A 43 inch portrait display hangs on a robot's mast in a housing 970 mm high. One of these parts closes each end, top and bottom, and carries the housing.

Datum: mast axis and the housing's end face; x toward the screen, y sideways.
- Mast: flat face at x 104, with M5 threads at y ±30 and, at the top end only, a locating stud at y 0, all 12 mm beyond the end face.
- Side frames, 1.5 mm thick: outer line (148, 272), (148, 309), (68, 309), (8, 127), mirrored. Ten 2.9 mm tapping screws enter through them, 12 mm inside the end.
- Display: 958 mm high, picture 941 mm, glass 4 mm behind x 148. Its two rails end in M5 threads at x 91, y ±100.
- Load: half of 10 kg, and a 165 N push or pull near the top end.
- The closed housing must come off the mast whole.
- 40 a year.

Top and bottom see the same neighbours, so one symmetrical piece serves both, turned over. It is a plate of 2 mm 5052, laser cut, with every edge that meets something folded.

Four flanges, 22 mm high, follow the sides and slanted backs inside the frames. Their 2.3 mm pilot holes take the tapping screws. In front, a lip 13 mm high covers 7 mm of the display's edge and stops short of the picture, which starts at 14.5 mm. It is 543 mm wide and fits between the frames' own lips with 0.5 mm at each end.

The mast tab folds the other way, out of the housing. Its screws can then be reached with the housing closed. A middle hole slips over the stud and carries the weight meanwhile.

The tab is 90 mm wide. A 165 N pull, 12 mm from the fold, gives 2 N m, or 33 MPa. Two 5.5 mm holes take the rails' screws. The finish is white powder coat.

CAD program (OpenSCAD, mm):

```openscad
// Rear tray.

$fn = 96;

SKIN = 1.5; // covers
SHEET = 2; // deck, body, mast and trays
ACRYLIC = 2;
SEAM = 0.5; // between neighbouring covers
CLEAR = 5.5; // clearance holes, M5
PILOT = 2.3; // for ST2.9 sheet-metal screws, DIN 7975
MAST_R = 120;
MAST_FLAT = MAST_R * cos(30);

// 43 inch screen
FACE = 148;
HALF = 311;
BACK = 68;
LIP = 37;
EDGE = 14;

SCREEN_TIP = [8, 127]; // where the slanted backs end beside the mast
TRAY_FLANGE = 22;
TRAY_LIP = 13;
TRAY_TAB = 45;
TRAY_HOLE = 12;
TAB_HOLE_Y = 30;
PANEL_EDGE = 14;
DISPLAY_SET = 4;
DISPLAY_T = 36;
VESA = 200; // VESA 200 x 200, M6
SCREEN_RAIL_HOLE = 17;
SIDES = [-1, 1]; // right, left

eps = 0.01;

inset = SKIN + 2 * SHEET;
corner = [BACK, HALF - ACRYLIC];
slant_width = norm(SCREEN_TIP - corner);
way = (SCREEN_TIP - corner) / slant_width;
slant_turn = atan2(-way.x, way.y);
mitre = inset * tan(acos(-way.x) / 2);

front = FACE - 2 * SHEET;
side = HALF - ACRYLIC - inset;
root = MAST_FLAT + 2 * SHEET;
end = slant_width - 2;
lip = HALF - ACRYLIC - LIP - SEAM;
display_back = FACE - DISPLAY_SET - DISPLAY_T;

side_holes = [EDGE, FACE - BACK - PANEL_EDGE];
slant_holes = [PANEL_EDGE + 2, slant_width / 2, slant_width - PANEL_EDGE];

function along(s) = corner + s * way + inset * [-way.y, way.x];
function by_mast(x) = [x, MAST_R - x * tan(30) + SKIN];

// A half outline from +y inward, closed round the x axis.
function mirrored(points) = concat(
    points,
    [for (i = [len(points) - 1 : -1 : 0]) [points[i].x, -points[i].y]]
);

function bend(r, y) = [
    for (i = [0 : $fn / 4])
        let (a = 270 + 360 * i / $fn)
        [r * cos(a), y + r * sin(a)]
];

// The section of a bent strip with inner radius t.
module section(t, height) {
    inner = bend(t, 2 * t);
    polygon(concat(
        [[-t, 0]],
        bend(2 * t, 2 * t),
        [[2 * t, height], [t, height]],
        [for (i = [len(inner) - 1 : -1 : 0]) inner[i]],
        [[-t, t]]
    ));
}

// A square flange on the edge a to b of a plate that lies left of it, from z = 0 to t;
// its outer face stands 2 t beyond the edge.
module flange(a, b, t, height, down = false) {
    d = b - a;
    translate([b.x, b.y, 0])
        rotate([90, 0, atan2(d.y, d.x) - 90])
            linear_extrude(norm(d))
                if (down)
                    translate([0, t]) mirror([0, 1]) section(t, height);
                else
                    section(t, height);
}

// A level hole whose axis is turned from +x.
module hole(at, turn, d, depth = 6) {
    translate(at)
        rotate([0, 90, turn])
            cylinder(d = d, h = 2 * depth, center = true);
}

module plate() {
    linear_extrude(SHEET)
        polygon(mirrored([
            [front, side],
            along(mitre),
            along(end),
            by_mast(along(end).x),
            by_mast(root)
        ]));
}

// The flanges behind the left side and slanted back.
module side_flanges() {
    flange([front - 2, side], [along(mitre).x + 3, side], SHEET, TRAY_FLANGE);
    flange(along(mitre + 3), along(end - 2), SHEET, TRAY_FLANGE);
}

// The screws of a housing's left side.
module panel_screws() {
    for (x = side_holes)
        hole([FACE - x, HALF - ACRYLIC, TRAY_HOLE], 90, PILOT);
    for (s = slant_holes) {
        p = corner + s * way;
        hole([p.x, p.y, TRAY_HOLE], slant_turn, PILOT);
    }
}

difference() {
    union() {
        plate();
        for (m = [0, 1])
            mirror([0, m, 0])
                side_flanges();
        flange([front, -lip], [front, lip], SHEET, TRAY_LIP);
        flange([root, TRAY_TAB], [root, -TRAY_TAB], SHEET, TRAY_FLANGE + SHEET, down = true);
    }

    for (m = [0, 1])
        mirror([0, m, 0])
            panel_screws();

    for (y = [-TAB_HOLE_Y, 0, TAB_HOLE_Y])
        hole([MAST_FLAT + SHEET, y, -TRAY_HOLE], 0, CLEAR);

    for (s = SIDES)
        translate([display_back - SCREEN_RAIL_HOLE, s * VESA / 2, -eps])
            cylinder(d = CLEAR, h = SHEET + 2 * eps);
}
```
